Behind a wet bench, two hand openings give access to valves and pipes. Each needs a removable cover.

- Opening: 700 x 320 mm, corners R12, in a flat 12 mm plastic panel.
- M5 threads in the panel on a rectangle of 728 x 348 mm about the opening's middle: seven along each long side, four along each short side, corners included, 18 in all.
- A closed-cell foam gasket, 3 mm thick and squeezed to 2, lies between.
- Suction behind the cover reaches 300 Pa; leaks would rob the bench's exhaust.
- Acid vapour inside; a technician outside with a screwdriver.
- 40 a year.

Suction pulls the cover onto its gasket, so the screws only have to squeeze the foam. The load is 0.7 x 0.32 m x 300 Pa = 67 N.

A flat plate of 6 mm PP is enough: under full suction its middle bows in by about 2 mm, which harms nothing. PP stands the vapour, and the router cuts outline and holes in one clamping.

The cover laps the opening by 26 mm all round, making it 752 x 372 mm. The screw line lies 14 mm from the opening, so 12 mm of plate and gasket remain outside it. Corners are R12.

The 18 holes are 5.5 mm for M5. That half millimetre lets a hand-fitted cover find all its threads.

CAD program (CadQuery, mm):

```python
"""Service cover."""

import math
import cadquery as cq

THIN = 6
CLEAR_M5 = 5.5
SERVICE = (700, 320)
COVER_LAP, COVER_SCREW_LAP, COVER_SCREW_PITCH, COVER_CORNER = 26, 14, 125, 12


def rim(w, h, across, up):
    """Evenly spaced places round the edge."""
    return [(w * (i / (across - 1) - 0.5), h * (k / (up - 1) - 0.5))
            for i in range(across) for k in range(up) if i in (0, across - 1) or k in (0, up - 1)]


def spaced(w, h, pitch):
    """Places round the edge, that far apart at most."""
    return rim(w, h, math.ceil(w / pitch) + 1, math.ceil(h / pitch) + 1)


def cover_screws(opening):
    w, h = opening
    return spaced(w + 2 * COVER_SCREW_LAP, h + 2 * COVER_SCREW_LAP, COVER_SCREW_PITCH)


opening = SERVICE

result = (
    cq.Workplane("XY")
    .rect(opening[0] + 2 * COVER_LAP, opening[1] + 2 * COVER_LAP)
    .extrude(THIN)
    .edges("|Z")
    .fillet(COVER_CORNER)
    .faces(">Z")
    .workplane(origin=(0, 0, THIN))
    .pushPoints(cover_screws(opening))
    .hole(CLEAR_M5)
)
```
